One of two supports between which a grinding head tilts. It hangs from a cross slide. Positions are (outward, up) from the tilt axis.

- Tilt bearing: 52 × 15, entered from the head's side. The 25 mm shaft passes through to a reducer outside.
- Slide: two blocks on the outer face at (±45, 135), each with M5 threads on 36 × 32.
- The reducer's torque plate lies on the outer face, with M8 clearance holes at (±74, -28) and (±74, -4). Four 13 mm screw heads, 8 high, stand out of it towards this part at (±30, ±30). Peak torque: 180 N m.
- A tie to the opposite support, 20 × 50, has M8 threads at (215, 46) and (215, 74).
- A cable mast is held on the inner edge, 90 from the axis, at heights 105 and 140.
- The head swings 2 from the inner face. Covers stand 286 outward.
- Outdoors, grinding dust. 40 a year.

Everything lies in one plane, so a flat plate will do. I laser-cut it from 20 mm ground 6061-T6, which leaves only the bearing seat, counterbores and holes for the mill.

The 20 thickness follows from the bearing: a 15 deep seat leaves a 5 shoulder, bored 44 for the shaft. The seat is 51.98, a press fit for the outer ring.

The plate's body is 180 wide. It reaches 25 above the slide's middle and 45 below the tilt axis. An arm runs out to 227 for the tie, inside the 286 allowed.

The slide's M5 screws enter from inside and are sunk 5.5, because the head passes only 2 away. Four 15 mm holes swallow the reducer's screw heads, so its torque plate lies flat. The four M8 threads for that plate, 75 from their common centre, take 180/(4 × 0.075) = 600 N each.

A 100 × 44 window above the bearing saves about 0.23 kg and leaves at least 40 of plate on each side. Two M6 threads in the edge hold the mast.

The part in build123d (millimetres):

```python
"""Drive carriage, drawn flat: x runs outward and y up from the tilt axis, and z from the inner face to the outer one."""

from math import radians, sin, sqrt, tan
from build123d import *

def grid_of(x, ys):
    return [(s * x, y) for s in (-1, 1) for y in ys]


def bolt_square(pcd):
    half = pcd / 2 / sqrt(2)
    return grid_of(half, (-half, half))


PITCH = {3: 0.5, 4: 0.7, 5: 0.8, 6: 1, 8: 1.25, 10: 1.5, 12: 1.75, 20: 2.5}  # ISO metric coarse
CLEAR = {3: 3.4, 4: 4.5, 5: 5.5, 6: 6.6, 8: 9, 10: 11, 12: 13}
SPOT_FACE = {5: 10, 6: 11, 8: 14}
LEAD_IN = 0.5
TILT_Z = 100
BEAM_Z = 235
WORM_BOX = {  # NMRV sizes: centres, half length, below and above the output, width, flange from the output, bore, pilot, M8 holes and their depth
    50: dict(a=50, half=60, below=60, above=84, w=87, neck=80, bore=25, pilot=70, bolts=bolt_square(85), tap=10, ratio=50),
    63: dict(a=63, half=72, below=72, above=102, w=103, neck=95, bore=30, pilot=80, bolts=bolt_square(95), tap=14, ratio=100)}
BLOCK_HOLES = grid_of(18, (-16, 16))
BLOCK_PITCH = 90
CARRIAGE_T = 20
GUIDE_Z = BEAM_Z - TILT_Z
CARRIAGE_SEAT = 51.98  # P7, for a 6205 bearing
CARRIAGE_U, CARRIAGE_FOOT, TIE_AT, TIE = 90, -45, (215, 60), (20, 50)
TILT_PLATE_HOLES, HEAD_ROOM = grid_of(74, (-28, -4)), 15
TIE_SCREWS = [(TIE_AT[0], TIE_AT[1] + z) for z in (-14, 14)]
MAST_SCREWS_Z = (105, 140)
X, Y, Z = Vector(1, 0, 0), Vector(0, 1, 0), Vector(0, 0, 1)
CUT = Mode.SUBTRACT
HANGING = (Align.CENTER, Align.CENTER, Align.MAX)


def level(z):
    return Plane.XY.offset(z)


def facing(at, normal, x_dir=None):
    normal = Vector(normal)
    return Plane(Vector(at), x_dir or (Y if abs(normal.X) > 0.9 else X), normal)


def under(z=0):
    """Sketch in (x, -y), facing down."""
    return facing((0, 0, z), -Z)


def outline(*corners):
    """A closed sketch through corners (x, y); a third number rounds the corner, or chamfers it if negative."""
    points, edges, ends = [Vector(c[0], c[1]) for c in corners], [], []
    for k, (p, corner) in enumerate(zip(points, corners)):
        r = corner[2] if len(corner) > 2 else 0
        a, b = (points[k - 1] - p).normalized(), (points[(k + 1) % len(points)] - p).normalized()
        half = radians(a.get_angle(b)) / 2
        back = r / tan(half) if r > 0 else -r
        middle = p + (a + b).normalized() * (r / sin(half) - r) if r > 0 else None
        ends.append((p + a * back, middle, p + b * back))
    for (first, middle, last), following in zip(ends, ends[1:] + ends[:1]):
        if middle is not None:
            edges.append(Edge.make_three_point_arc(first, middle, last))
        elif (last - first).length > 1e-6:
            edges.append(Edge.make_line(first, last))
        if (following[0] - last).length > 1e-6:
            edges.append(Edge.make_line(last, following[0]))
    face = Face(Wire(edges))
    return face if face.normal_at().Z > 0 else -face


def oblong(w, h, r=0, at=(0, 0)):
    return outline(*[(at[0] + i * w / 2, at[1] + j * h / 2, r) for i, j in ((-1, -1), (1, -1), (1, 1), (-1, 1))])


def holes(plane, spots, d, depth):
    with Locations(plane), Locations(*spots):
        Cylinder(d / 2, depth, align=HANGING, mode=CUT)


def tapped(plane, spots, size, depth):
    """Blind tapped holes, drilled three pitches deeper than the thread."""
    holes(plane, spots, size, depth)
    holes(plane, spots, round(size - PITCH[size] + 0.01, 1), depth + 3 * PITCH[size])


def counterbored(plane, spots, size, depth):
    holes(plane, spots, CLEAR[size], depth)
    holes(plane, spots, SPOT_FACE[size], size + 0.5)


def seat(plane, at, d, depth):
    """A bore with a lead-in."""
    holes(plane, [at], d, depth)
    with Locations(plane), Locations(at):
        Cone(d / 2, d / 2 + LEAD_IN, LEAD_IN, align=HANGING, mode=CUT)


def flipped(spots):
    """The same spots on a sketch that faces down."""
    return [(x, -y) for x, y in spots]


def shifted(spots, by):
    return [(x + by[0], y + by[1]) for x, y in spots]


O = [(0, 0)]
CARRIAGE_BLOCK_HOLES = [spot for s in (-1, 1) for spot in shifted(BLOCK_HOLES, (s * BLOCK_PITCH / 2, GUIDE_Z))]


def carriage_plate(inside, *heel):
    """inside: the face toward the head, which the bearing and the block screws enter; heel: the corners at its inner top."""
    top, tail = GUIDE_Z + 25, TIE_AT[0] + TIE[0] / 2 + 2
    with BuildPart() as p:
        extrude(outline(*heel, (-CARRIAGE_U, CARRIAGE_FOOT, 14), (CARRIAGE_U, CARRIAGE_FOOT, 14), (CARRIAGE_U, TIE_AT[1] - 28, 25),
                        (tail, TIE_AT[1] - 28, 8), (tail, TIE_AT[1] + 28, 8), (CARRIAGE_U + 10, TIE_AT[1] + 28, 15), (CARRIAGE_U, top, 8)), CARRIAGE_T)
        spots = (lambda s: s) if inside.z_dir.Z > 0 else flipped
        seat(inside, (0, 0), CARRIAGE_SEAT, 15)
        holes(inside, O, 44, CARRIAGE_T)
        counterbored(inside, spots(CARRIAGE_BLOCK_HOLES), 5, CARRIAGE_T)
        holes(inside, spots(TIE_SCREWS), CLEAR[8], CARRIAGE_T)
    return p.part


def heel_taps(heights, size, depth):
    tapped(facing((-CARRIAGE_U, 0, 0), -X, Y), [(z, -CARRIAGE_T / 2) for z in heights], size, depth)


with BuildPart() as p:
    add(carriage_plate(under(), (-CARRIAGE_U, GUIDE_Z + 25, 3)))
    extrude(oblong(100, 44, 14, (0, 78)), CARRIAGE_T, mode=CUT)
    holes(level(CARRIAGE_T), WORM_BOX[50]["bolts"], HEAD_ROOM, CARRIAGE_T)
    holes(level(CARRIAGE_T), TILT_PLATE_HOLES, 8, CARRIAGE_T)
    heel_taps(MAST_SCREWS_Z, 6, 14)

result = p.part
```
